An encoder chip sits behind a motor, 26.8 mm from the front face of a disc fixed in the hollow shaft. This part reaches from the disc to the chip and presents a magnet, 8 mm across and 2.5 mm thick, centred on the axis and 1 to 3 mm from the chip. The disc is 3 mm thick with a 10.5 mm hole, and the shaft's bore narrows to 21 mm on the way. Speed is at most 250 rpm, with no load beyond the part's own weight. Make 400 a year, for a dry indoor machine.

With a length of 25 mm, the magnet's face ends 1.8 mm from the chip, near the middle of the allowed range. Steel would draw the magnet's field away from the chip, so the stem is 6061-T6, turned from bar.

The front end is a 10.46 mm spigot, 3 mm long, bonded in the disc. Behind it the shank grows to 12 mm, and the shoulder sets both depth and squareness. Twelve millimetres leaves almost 2 mm of wall round the magnet's pocket and 4.5 mm of air to the shaft's bore.

The pocket is 8.1 mm across and 2.5 mm deep, so the magnet sits flush with room for glue. A collet keeps the pocket true to the spigot, because an offset between them would become an angle error. The front face has a recess of 7.5 mm, 1 mm deep.

The model, in build123d:

```python
"""Magnet stem. Holds the encoder magnet over the chip.

The stem is drawn from its magnet end at z = 0 forward to the disc's front face at z = 25.
Z_FLOOR (the disc's front face) and Z_STEM (the magnet end) are heights from the motor's rear mounting face; only their difference counts here.
"""

from build123d import *

LEAD_IN, EDGE = 0.5, 0.3  # chamfers at seats, and at small edges
SLIP = 0.04
GLUE = 0.1
Z_FLOOR = 23
CARRIER_H = 3
STEM_D, STEM_RECESS_D, STEM_RECESS_H = 10.5, 7.5, 1
STEM_SHANK_D, SENSOR_MAGNET_D, SENSOR_MAGNET_H, Z_STEM = 12, 8, 2.5, -2  # 1.8 above the encoder chip
STEM_L = Z_FLOOR - Z_STEM


def spigot(d, start, end, chamfer=LEAD_IN):
    """An outside diameter with its lead-in at start."""
    return [(d / 2 - chamfer, start), (d / 2, start + (chamfer if end > start else -chamfer)), (d / 2, end)]


STEM_FRONT = [*spigot(STEM_D - SLIP, STEM_L, STEM_L - CARRIER_H, EDGE), (STEM_SHANK_D / 2, STEM_L - CARRIER_H)]
STEM_REAR = spigot(STEM_SHANK_D, 0, STEM_L - CARRIER_H, EDGE)


def half_section(front, rear, rear_bore, front_bore=()):
    """The face that the four contours of a turned piece enclose."""
    points = dict.fromkeys((round(r, 4), round(z, 4)) for r, z in (*rear, *front[::-1], *front_bore, *rear_bore[::-1]))
    with BuildSketch(Plane.XZ) as section:
        Polygon(*points, align=None)
    return section.sketch


section = half_section(STEM_FRONT, STEM_REAR, [(0, 0)], [(0, STEM_L)])
with BuildPart() as stem:
    revolve(section, Axis.Z)
    Hole((SENSOR_MAGNET_D + GLUE) / 2, SENSOR_MAGNET_H)
    with Locations((0, 0, STEM_L)):
        Hole(STEM_RECESS_D / 2, STEM_RECESS_H)

result = stem.part
```
